Upright shaft for the steering handle of a pallet stacker. Heights are from the top of its mounting plate.

- Two taper roller bearings with 25 mm bores, at 0 to 15 and 32 to 47 mm. An M25 x 1.5 nut below sets them.
- An encoder hub with a 20 mm bore, from -41 to -15.
- Two steel plates, 10 mm thick and 28 mm apart, with feet 30 mm long, are welded on top at 107.
- A fixed stop face, 10 mm behind the axis, at 47 to 55. It is cut across a ring round the shaft, 49 mm inside and 72 mm outside. It must end the turn at 90 degrees each way.
- The deck round the shaft has a 76 mm wide slot, with its surface at 63.
- Leads with M8 plugs pass down the middle.
- Load: 300 N at the grips, 519 mm up.
- 300 a year.

The worst bending is at the top of the upper bearing: 300 N x 472 mm = 142 N m. There the shaft is 25 mm with a 14 mm bore for the leads and plugs, which gives 1,383 mm3 and 102 MPa. S355 takes that and still welds well to the plates above.

The diameters step up from below, so everything slides on from the foot: 20 mm for the encoder, the M25 thread, 25 mm for the bearings, and a 30 mm shoulder against the upper one. The top is 60 mm across, which holds both plates' feet.

A 70 mm collar from 57 to 69 mm fills the deck's slot with 3 mm to spare on each side. Under it a tongue is milled, 20 mm wide and reaching 34 mm from the axis. Half its width equals the stop face's distance, so its flanks land flat at exactly 90 degrees.

Three edges are rounded. The corner between the upper bearing's seat and the shoulder, where the bending is worst, could start a crack if it were sharp: it has a 0.5 mm radius, which clears the bearing's own 0.6 mm corner. Sharp ends on the bore would chafe the leads as the handle turns: both are rounded to 1 mm.

The part in build123d (millimetres):

```python
"""Tiller shaft. The top of the mounting plate is at z = 811 (BRIDGE_TOP), and +x points behind the axis."""

import math
from build123d import *

BRIDGE_TOP = 811
TILLER_BEARING = (25, 47, 15)
HOUSING_H = 47
HOUSING_TOP = BRIDGE_TOP + HOUSING_H
TILLER_COLLAR, TILLER_POST_D, TILLER_POST_TOP, TILLER_BORE, TILLER_FOOT = (70, 868, 880), 60, 918, 14, 770
TILLER_SHOULDER, TONGUE_HALF, TONGUE_R, STOP_H = 30, 10, 34, 8  # the tongue meets the fixed stop face
SEAT_R, BORE_R = 0.5, 1  # under the shoulder, clear of the bearing's 0.6 corner; at both ends of the bore, for the leads


def at_z(z):
    return Plane.XY.offset(z)


def edges_of(corners, closed=True):
    """Lines and tangent arcs through corners (u, v) or (u, v, radius)."""
    points, runs, edges = [Vector(c[0], c[1]) for c in corners], [], []
    for k, (p, c) in enumerate(zip(points, corners)):
        if len(c) > 2 and c[2]:
            a, b = (points[k - 1] - p).normalized(), (points[(k + 1) % len(points)] - p).normalized()
            half = math.acos(a.dot(b)) / 2
            runs.append((p + a * (c[2] / math.tan(half)), p + (a + b).normalized() * (c[2] / math.sin(half) - c[2]), p + b * (c[2] / math.tan(half))))
        else:
            runs.append((p,))
    for k, run in enumerate(runs):
        ahead = runs[(k + 1) % len(runs)][0]
        if len(run) == 3:
            edges.append(Edge.make_three_point_arc(*run))
        if (closed or k < len(runs) - 1) and (ahead - run[-1]).length > 1e-6:
            edges.append(Edge.make_line(run[-1], ahead))
    return edges


def sketch(plane, corners):
    face = Face(Wire(edges_of(corners)))
    return plane * (face if face.normal_at().Z > 0 else -face)


def turn(profile, mode=Mode.ADD, place=Location()):
    """Revolves corners (radius, z) about the z axis of place."""
    revolve(place * sketch(Plane.XZ, profile), Axis(place), mode=mode)


def make_turned(outside, inside=()):
    """outside runs up the z axis, inside down again; an end that no bore reaches is solid."""
    foot, top = outside[0][1], outside[-1][1]
    hollow = [*inside] if inside and inside[-1][1] == foot else [*inside, (0, inside[-1][1] if inside else top), (0, foot)]
    with BuildPart() as p:
        turn([*outside, *hollow])
    return p.part


TILLER_THREAD = (BRIDGE_TOP - 12, BRIDGE_TOP + 2)  # M25 x 1.5 for the self-locking nut
TILLER_SHAFT_LINES = ([(9.5, TILLER_FOOT), (10, TILLER_FOOT + 0.5), (10, TILLER_THREAD[0]), (11.5, TILLER_THREAD[0]), (TILLER_BEARING[0] / 2, TILLER_THREAD[0] + 1),
                       (TILLER_BEARING[0] / 2, HOUSING_TOP, SEAT_R), (TILLER_SHOULDER / 2, HOUSING_TOP), (TILLER_SHOULDER / 2, TILLER_COLLAR[1]), (TILLER_COLLAR[0] / 2, TILLER_COLLAR[1]),
                       (TILLER_COLLAR[0] / 2, TILLER_COLLAR[2] - 2), (TILLER_COLLAR[0] / 2 - 2, TILLER_COLLAR[2]), (TILLER_POST_D / 2, TILLER_COLLAR[2]),
                       (TILLER_POST_D / 2, TILLER_POST_TOP - 1), (TILLER_POST_D / 2 - 1, TILLER_POST_TOP)], [(TILLER_BORE / 2, TILLER_POST_TOP, BORE_R), (TILLER_BORE / 2, TILLER_FOOT, BORE_R)])

with BuildPart() as p:
    add(make_turned(*TILLER_SHAFT_LINES))
    with BuildSketch(at_z(TILLER_COLLAR[1])) as tongue:
        Circle(TILLER_SHOULDER / 2)
        Rectangle(2 * TONGUE_R, 2 * TONGUE_HALF, align=(Align.MAX, Align.CENTER))
        fillet([v for v in tongue.vertices() if -TONGUE_R < v.X < 0], TONGUE_HALF)
        Circle(TONGUE_R, mode=Mode.INTERSECT)
        Circle(TILLER_BORE / 2, mode=Mode.SUBTRACT)
    extrude(amount=-STOP_H)

result = p.part
```
